Each rotor arm of a cargo drone folds about one upright pin; 240 pins a year.

Depths from the upper cheek's outer face:
- Upper cheek 0 to 8 mm, lower cheek 54 to 62 mm, both bored 14 mm.
- The arm's eye turns between them on two 14 mm plain bushes, at 9 to 19 and 43 to 53 mm.
- A friction washer lies on each side of the eye. The pin's clamping must pinch the cheeks onto them with about 1.5 kN, adjustable, so an unlocked arm stays where it is left.
- Below the lower cheek go a 2.5 mm washer for M12 and a 14.4 mm high M12 lock nut.

At the design load the arm tips the eye with 484 N m and pushes it sideways with 7.5 kN, in the same plane. It is folded by hand daily, in salt air. The pin must come out for service.

Bending decides the shank. The cheeks' centres are 54 mm apart, so one holds 484 / 0.054 + 7,500 / 2 = 12.7 kN. The nearest bush centre is 10 mm away, which bends the pin with 127 N m: 470 MPa in a 14 mm section. Hardened 420 stainless carries that, resists salt better than plain steel, and gives the bushes a hard ground surface.

The shank is 13.97 mm, to turn freely in the bushes. It ends at 61.5 mm, half a millimetre inside the lower cheek's face. The washer then bears on the cheek and the nut can pinch the joint; a longer shank would stop the washer first.

The M12 end is 20 mm long, enough for the washer and the full height of the lock nut. A relief groove ends the thread cleanly and carries only the clamping force.

The pin is turned from 18 mm hexagon bar, so the head needs no milling. It is then hardened, ground and passivated.

CAD program (build123d, mm):

```python
"""Hinge pin."""

from build123d import *

YOKE_GAP = 46
CHEEK_T = 8
YOKE_HALF_H = YOKE_GAP / 2 + CHEEK_T
PIN_D = 14
PIN_HEAD = (18, 5)
PIN_THREAD = (12, 20)
PIN_RELIEF = (9.4, 3)
PIN_SHANK, PIN_GRIP = PIN_D - 0.03, 2 * YOKE_HALF_H - 0.5


def turned(*profile):
    """A solid of revolution about z from (radius, z) corners."""
    with BuildPart() as part:
        with BuildSketch(Plane.XZ):
            Polygon(*profile, align=None)
        revolve(axis=Axis.Z)
    return part.part


r, grip, (flats, high) = PIN_SHANK / 2, PIN_GRIP, PIN_HEAD
thread, relief, tip, neck = PIN_THREAD[0] / 2, PIN_RELIEF[0] / 2, -grip - PIN_THREAD[1], -grip - PIN_RELIEF[1]
with BuildPart() as part:
    add(turned((0, tip), (thread - 1.2, tip), (thread, tip + 1.2), (thread, neck), (relief, neck), (relief, -grip), (r - 0.5, -grip), (r, -grip + 0.5), (r, 0), (0, 0)))
    with BuildSketch():
        RegularPolygon(flats / 2, 6, major_radius=False)
    extrude(amount=high)

result = part.part
```
